To let a robot's hand come off its arm, an adapter is needed between the last wrist motor and the hand's flange, 80 a year. The hand's flange lies at z = 0, 40 mm in diameter, with a 14 mm spigot and four M3 threads on 31.5 mm; the motor's output faces +x at x = 24 on an axis at z = 44, with a 9 mm spigot, four M2.5 threads and a 2 mm dowel on 17 mm. The hand's cable comes out through that spigot, and the hand swings 55° each way about the axis. The wrist's casing sweeps a radius of 35.8 mm about that axis up to x = 23.5; on the arm's side it stands out to x = 30 and comes within 15 mm of the axis. A push at the grip, 80 mm beyond the flange, reaches 67 N along x when the hand is fully swung.

The hand's flange and the motor's output are square to each other, so the adapter is an angle, milled from 7075: a round foot of 40 mm diameter and 6 mm thickness, and an upright of 26 × 5 mm with a round end. A 14 mm bore centres the hand and a 9 mm bore the motor.

The swinging casing comes down to 44 − 35.8 = 8.2 mm above the flange, only 2.2 mm over the foot. M3 heads on top would be struck, so they are counterbored flush, with 3 mm of metal left under them. The upright stands outside the sweep at x = 24, and its half width and round end of 13 mm pass the casing's outer part with 2 mm to spare.

The push bends the upright about its thin side. At the lower row of the motor's screws, 67 × 118 = 7.9 N m on about 70 mm³ give 113 MPa, about a quarter of the alloy's yield. The casing also bars the way to the M3 screws, so the adapter is screwed to the hand first. Once the hand's cables are freed at the hand, both come off together by the four M2.5 screws, which are reached from outside.

The model, in build123d:

```python
"""Hand adapter."""

import math
from dataclasses import dataclass
from build123d import *

CLEAR = {2: 2.4, 2.5: 2.9, 3: 3.4, 4: 4.5, 5: 5.5, 6: 6.6, 8: 9}
SINK = {2: 4.4, 2.5: 5.1, 3: 6.1, 4: 7.8, 5: 9.5, 6: 11, 8: 14.5}
SNUG = 0.02  # a dowel's hole in the piece that comes off is reamed so much over size
SHIM = 0.2
LEAD = 0.4  # lead-in chamfer


@dataclass(frozen=True)
class Drive:
    """A joint module. Its mounting face is z = 0, its output points to +z."""
    d: int  # outside diameter
    plate: float  # thickness of the link plate that carries it
    pilot: float  # spigot in that plate
    centre: float  # spigot on the output flange
    mount: tuple  # bolt circles: count, thread, diameter, angle of the first screw, screw length
    out: tuple
    tie: tuple
    hub: tuple
    dowels: tuple  # count at each face, diameter, length, length at the mounting face, angles of the first on the mount and tie circles
    seal: tuple  # bore, outside, width
    bearing: tuple
    rotor_bearing: tuple
    z_bearing: float  # front face of the output bearing
    clamp: tuple  # ring behind its inner race: thickness, and how far its middle is set into the bore
    gear: tuple  # rigid ring outside, tooth circle, length of the set, ring width, room round the cup
    boss: tuple  # of the reducer's output: bore, outside, thickness under the screws
    waist: tuple  # grooves round the bearing housing: count, first edge, width, root diameter
    motor: tuple  # stator outside, air gap, length; radius of the flutes between the housing's ribs
    rotor: tuple  # length of its hub, depth of its magnet ring
    phases: tuple  # the stator's three leads: diameter, circle, angles
    tube: tuple  # outside, bore
    tube_bearing: tuple
    rings: tuple  # encoder rings: outside of the output's, bore and outside of the motor's
    board: tuple  # outside, number of its ears, angle of the first
    pad: tuple  # thermal pad: x of its outer end, length, width
    socket: tuple  # width, distance from the axis, angles, height of the plug's head, amperes
    cover: tuple  # thickness, and what is left of it under the tie screws
    kind: str = ""

    name = property(lambda s: f"{s.d} {s.kind}".strip())
    large = property(lambda s: s.d > 90)  # their flutes run from the motor's floor out through the cover
    nose = property(lambda s: s.plate + 1)
    rim = property(lambda s: max(s.d + 1, math.ceil(s.mount[2] + SINK[s.mount[1]]) + 2) / 2)  # of the link plate
    tightness = property(lambda s: 0.5 if s.d < 50 else 1)  # the smallest rings bear half the interference
    retainer = property(lambda s: s.z_bearing < 0)  # without one, the bearing's outer ring is the pilot and the link plate clamps it
    shoulder = property(lambda s: s.bearing[1] - (5 if s.bearing[1] > 30 else 2.5))
    lip = property(lambda s: min(s.shoulder, s.seal[1] - 2 * s.tightness))
    z_seal = property(lambda s: max(s.z_bearing + 1, SPIGOT - s.seal[2]))
    z_face = property(lambda s: min(s.z_bearing - PROUD, 0))
    z_inner = property(lambda s: s.z_bearing - s.bearing[2])
    z_shim = property(lambda s: s.z_inner - SHIM)
    z_hub = property(lambda s: s.z_shim + s.clamp[1])
    z_gear = property(lambda s: s.z_hub - s.clamp[0])
    z_motor = property(lambda s: s.z_gear - s.gear[2])
    z_ring = property(lambda s: s.z_motor + s.gear[3])
    z_stator = property(lambda s: s.z_motor - MOTOR_WALL)
    z_rotor = property(lambda s: s.z_stator - s.motor[2])
    z_cover = property(lambda s: s.z_rotor - BOARD_ROOM)
    z_rear = property(lambda s: s.z_cover - s.cover[0])
    z_seats = property(lambda s: (s.z_motor - 1 - s.rotor_bearing[2], s.z_rotor + s.rotor[0]))
    z_tube = property(lambda s: (s.z_rotor - TUBE_END, max(s.z_bearing, 0)))
    output_ring = property(lambda s: OUTPUT_RING if s.d < 50 else MAGNET_RING)  # its thickness
    z_tail = property(lambda s: s.z_cover - TRANSISTOR - GAP_PAD / 2 - s.tube_bearing[2])


SPIGOT = 2
PROUD = 1.5
MOTOR_WALL = 2.5
BOARD_ROOM = 5
TRANSISTOR = 1.1
GAP_PAD = 0.8
TUBE_END = 4
OUTPUT_RING = 1
MAGNET_RING = 2.5
D46 = Drive(46, 5, 31, 9, mount=(4, 2.5, 39, 45, 10), out=(4, 2.5, 17, 45, 6), tie=(4, 2, 35, 0, 30), hub=(6, 2.5, 10.5, 0, 8), dowels=(1, 2, 6, 8, 22.5, 67.5),
            seal=(24, 28, 3), bearing=(15, 26, 5), rotor_bearing=(8, 12, 3.5), z_bearing=-2, clamp=(0, 0), gear=(40, 28, 10, 4, 30), boss=(6.5, 18, 3), waist=(0,),
            motor=(30, 20, 10, 40), rotor=(3.5, 2), phases=(1, 25, (150, 180, 210)), tube=(5, 4.3), tube_bearing=(7, 11, 2.5), rings=(11, 13.5, 18.5),
            board=(29, 2, 72), pad=(), socket=(6, 11, (22, -22), 4, 5), cover=(5, 3))
FLANGE = 44
WRIST_OFF = 18
SMALL_YOKE = 5
HAND_FLANGE = (40, 31.5, 6)  # 4 x M3


def top(z=0):
    return Plane.XY.offset(z)


def front(x=0):
    """Sketch axes y and z."""
    return Plane.YZ.offset(x)


def polar(r, angle, about=(0, 0)):
    return about[0] + r * math.cos(math.radians(angle)), about[1] + r * math.sin(math.radians(angle))


def circle_of(count, d, start=0, about=(0, 0)):
    return [polar(d / 2, start + 360 * k / count, about) for k in range(count)]


def symmetric(half):
    return [*half, *((-p[0], *p[1:]) for p in reversed(half) if p[0])]


def outline(corners, plane=Plane.XY, r=0):
    """A polygon of corners (u, v) or (u, v, radius)."""
    ends = []
    for k, corner in enumerate(corners):
        a, b, c = (Vector(*p[:2]) for p in (corners[k - 1], corner, corners[(k + 1) % len(corners)]))
        radius, u, v = corner[2] if len(corner) > 2 else r, (a - b).normalized(), (c - b).normalized()
        half = math.radians(u.get_angle(v)) / 2
        ends.append([b + u * (radius / math.tan(half)), b + (u + v).normalized() * (radius / math.sin(half) - radius), b + v * (radius / math.tan(half))] if radius else [b])
    edges = []
    for this, after in zip(ends, ends[1:] + ends[:1]):
        edges += [Edge.make_three_point_arc(*this)] if len(this) == 3 else []
        edges += [Edge.make_line(this[-1], after[0])] if (after[0] - this[-1]).length > 1e-6 else []
    return facing(Face(Wire(edges)), plane)


def facing(face, plane):
    return plane.from_local_coords(face if face.normal_at().Z > 0 else -face)


def spots(plane, points, back=False):
    """Places on a face, with z out of it; back: the face looks against the plane's normal."""
    return [plane.location * Pos(*p) * Rot(180 * back, 0, 0) for p in points]


def drill(places, *steps):
    """Holes of one or more steps (diameter, depth)."""
    for d, depth in steps:
        with Locations(*places):
            Cylinder(d / 2, depth, align=(Align.CENTER, Align.CENTER, Align.MAX), mode=Mode.SUBTRACT)


def sink(places, m, through, deep=None):
    """Counterbored clearance holes for cap screws."""
    drill(places, (SINK[m], deep or m), (CLEAR[m], through))


def seat(places, d, depth, lead=LEAD):
    """A bore that fits, with its lead-in."""
    drill(places, (d, depth))
    if lead:
        with Locations(*places):
            Cone(d / 2, d / 2 + lead, lead, align=(Align.CENTER, Align.CENTER, Align.MAX), mode=Mode.SUBTRACT)


def bolt_points(circle):
    count, _, d, start, _ = circle
    return circle_of(count, d, start)


def out_dowels(s):
    return circle_of(s.dowels[0], s.out[2])


def output_holes(s, at, thick, sunk=True, grip=None):
    """In the plate that a module turns: pilot bore and cable way, bolt circle, dowel holes."""
    seat([at * Pos(0, 0, s.nose) * Rot(180, 0, 0)], s.centre, thick)
    drill([at * p for p in spots(top(s.nose + thick), bolt_points(s.out))], (CLEAR[s.out[1]], thick), *[(SINK[s.out[1]], thick - (grip or out_grip(s)))] * sunk)
    drill([at * p for p in spots(top(s.nose + thick), out_dowels(s))], (s.dowels[1] + SNUG, thick))


def out_grip(s):
    """What is left of the link under the head of an output screw."""
    return {2.5: 2, 4: 2.5, 5: 4, 6: 4}[s.out[1]]


def frame(origin, z, x):
    return Plane(origin, x_dir=x, z_dir=z).location


def paddle(half, reach, r, plane):
    """A strap of that half width, with a round end about (0, reach)."""
    flare = [(half, reach - 0.3 * r - 1.75 * (r - half), 12), (r, reach - 0.3 * r, r)] if r > half else []
    return outline(symmetric([(half, 0), *flare, (r, reach + r, r)]), plane)


def carried(reach, offset):
    """Where an angle bracket's upright has its module."""
    return frame((offset, 0, reach), (1, 0, 0), (0, 0, -1))


d, circle, thick = HAND_FLANGE
face = WRIST_OFF + D46.nose
with BuildPart() as adapter:
    extrude(outline([(face + SMALL_YOKE, -13), (face + SMALL_YOKE, 13), (face, 13), (4, d / 2, d / 2), (-d / 2, d / 2, d / 2), (-d / 2, -d / 2, d / 2), (4, -d / 2, d / 2), (face, -13)]), thick)
    extrude(paddle(13, FLANGE, 13, front(face)), SMALL_YOKE)
    output_holes(D46, carried(FLANGE, WRIST_OFF), SMALL_YOKE)
    sink(spots(top(thick), circle_of(4, circle, 45)), 3, thick)
    seat([Rot(180, 0, 0)], 14, thick)

result = adapter.part
```
